The elbow of a demolition arm is worked by a cylinder, and this part joins its 25 mm rod to a 25 mm pin in a fork 68.1 mm wide; 60 are needed a year. It turns on the pin by two bronze bushes, 30 mm outside and 25 long, one at each end; the rod has an M25 x 1.5 thread, its end face stands 18 mm from the pin's axis, and a lock nut bears on the part 40 mm from that axis. A sheet guard is also held here, with its inner face 30.9 mm from the rod's axis and two holes for M6 screws 26 mm from the pin and 33 apart, and the cylinder pushes with up to 49 kN and pulls with up to 37, in dust.

Eye, neck and guard seat sit close together, so I mill them from one piece of S355 bar. A welded eye would put a weld in the pull of 37 kN, right beside the thread.

The eye is 46 mm across round a 30 mm bore, and 67.1 mm long, which leaves 1 mm of play in the fork. Across the pin that gives 16 × 67.1 = 1,074 mm² of steel, and 37 kN makes 34 MPa.

The neck is 46 mm thick and ends at 40 mm, where the lock nut bears. Its M25 thread runs through toward the pin's bore, so the rod engages over 22 mm and the tap has a free way out.

On one side the neck grows to 30.9 mm from the rod's axis. This flat is the guard's seat, with two M6 holes 12 mm deep that end before the rod's thread. The bushes' bore is chamfered at both ends for pressing.

CAD program (CadQuery, mm):

```python
"""Narrow rod eye. In one piece with its neck, which is tapped for the rod and has a seat for the guard toward +Y."""

import math
import cadquery as cq

T8 = 7.94
PIN, MAIN_PIN = 25, 30
SEAT = {20: 25, PIN: 30, MAIN_PIN: 36}  # the bore for each pin's bush
EYE_D = 46
NARROW = 84 - 2 * T8
END_PLAY = 1
ROD_D = 25
BARREL_D = 57.15
EYE_NECK = 40
GUARD_SECTION = {"rod": (2.3, 14), "barrel": (T8, 20)}  # room round the barrel, and how far the flanges pass the axis
GUARD_SCREWS = {"rod": (26, 16.5), "barrel": (24, 14)}


def make_boss(d, outside, gap):
    """A tube for two bushes, to run in a fork of that gap."""
    r, rim, half = SEAT[d] / 2, outside / 2, (gap - END_PLAY) / 2
    return (
        cq.Workplane("XZ")
        .polyline([(r + 1, -half), (rim, -half), (rim, half), (r + 1, half), (r, half - 1), (r, 1 - half)])
        .close()
        .revolve(360, (0, 0), (0, 1))
    )


gap = NARROW

r, seat, (along, half) = EYE_D / 2, BARREL_D / 2 + GUARD_SECTION["rod"][0], GUARD_SCREWS["rod"]

# where the line from the seat's corner (8, seat) touches the eye
touch = math.atan2(seat, 8) + math.acos(r / math.hypot(8, seat))

# the neck ends inside the wall of the boss
root = (r + SEAT[PIN] / 2) / 2
neck = (
    cq.Workplane("XY")
    .workplane(offset=-r)
    .moveTo(0, -r)
    .lineTo(EYE_NECK, -r)
    .lineTo(EYE_NECK, seat)
    .lineTo(8, seat)
    .lineTo(r * math.cos(touch), r * math.sin(touch))
    .lineTo(root * math.cos(touch), root * math.sin(touch))
    .threePointArc((root, 0), (0, -root))
    .close()
    .extrude(2 * r)
)

# the boss's seam faces away from the neck
boss = make_boss(PIN, EYE_D, gap).rotate((0, 0, 0), (0, 0, 1), 180)

rod_bore = cq.Workplane("YZ").circle(ROD_D / 2).extrude(EYE_NECK)
screw_holes = (
    cq.Workplane("XZ", origin=(0, seat, 0))
    .pushPoints([(along, -half), (along, half)])
    .circle(6 / 2)
    .extrude(12)
)

result = boss.union(neck).cut(rod_bore).cut(screw_holes)
```
